Two tail rotor blades turn at 6,090 rpm on an 8 mm shaft, and this hub joins their grips to it. Distances run outward from the shaft's axis. Each grip turns about the blade's axis on two 6 x 13 x 5 mm ball bearings from 9 to 19 mm; a thrust bearing of 6 mm bore follows from 21 to 25.5 mm, and an M4 screw with a washer retains it. Each blade with its grip pulls outward with 1.25 kN and pushes sideways with 16 N, about 140 mm out. A 3 mm pin, 16 mm long, locks the hub to the shaft, at right angles to both the shaft and the blades' axis. A sliding sleeve on the shaft comes within 8.9 mm of that axis. One is needed per machine, 200 a year.

Bearings of 6 mm bore leave only a thin journal, so the material has to be strong: 42CrMo4. At the journal's root the blade's sideways push gives 16 N x 131 mm / 21 mm³ = 100 MPa, and the pull adds 1,250 / 28 = 45 MPa. Near the end an M4 thread takes out the core, and the remaining 15.5 mm² carries 80 MPa.

The hub is a turned bar 51 mm long with a 16 mm boss in the middle, which stays 0.9 mm clear of the sleeve. Each journal is 5.98 mm across, so the bearings push on. An 8 mm step, 1 mm long, meets only the inner ring and keeps the turning grip off the boss.

The shaft's 8 mm bore crosses the boss. The 3 mm pin hole crosses that bore at right angles, through the boss's full 16 mm, well away from the threads.

The part in CadQuery (millimetres):

```python
"""Tail hub."""

import cadquery as cq

PITCH = {3: 0.5, 4: 0.7, 5: 0.8, 6: 1, 8: 1.25}  # ISO metric coarse
SLIP = 0.02  # comes off a shaft that is pushed into its bore
B688 = (8, 16, 5)
B686 = (6, 13, 5)
THRUST_F6 = (6, 12, 4.5)
TAIL_GRIP_X = 9
TAIL_GRIP_WEB = 2
TAIL_JOURNAL = 2 * B686[2] + TAIL_GRIP_WEB + THRUST_F6[2]  # each blade pulls 0.93 kN, and 1.25 with its grip
TAIL_HUB_THREAD = (4, 9)
TAIL_PIN_D = 3


def about_x(half):
    """Corners completed by their mirror image in the x axis."""
    return half + [(x, -y) for x, y in half[::-1]]


def turned(profile):
    """Revolves a profile of (radius, height) about the z axis."""
    return cq.Workplane("XZ").polyline(profile).close().revolve(360, (0, 0, 0), (0, 1, 0))


def tapped(d, depth, top):
    """Blind thread down from the height top, drilled three pitches deeper."""
    core, floor = (d - PITCH[d]) / 2, depth + 3 * PITCH[d]
    profile = [(0, 0), (d / 2, 0), (d / 2, depth), (core, depth), (core, floor), (0, floor + 0.6 * core)]
    return turned([(r, top - h) for r, h in profile])


TAIL_HUB_END, TAIL_JOURNAL_R = TAIL_GRIP_X + TAIL_JOURNAL, (B686[0] - SLIP) / 2
TAIL_HUB = about_x([(0, TAIL_HUB_END), (TAIL_JOURNAL_R - 0.3, TAIL_HUB_END), (TAIL_JOURNAL_R, TAIL_HUB_END - 0.3), (TAIL_JOURNAL_R, TAIL_GRIP_X), (4, TAIL_GRIP_X), (4, 8), (7, 8), (8, 7)])

thread = tapped(*TAIL_HUB_THREAD, TAIL_HUB_END)

result = (
    turned(TAIL_HUB)
    .cut(thread)
    .cut(thread.mirror("XY"))
    .cut(cq.Workplane("XZ").circle(B688[0] / 2).extrude(8, both=True))
    .cut(cq.Workplane("YZ").circle(TAIL_PIN_D / 2).extrude(8, both=True))
)
```
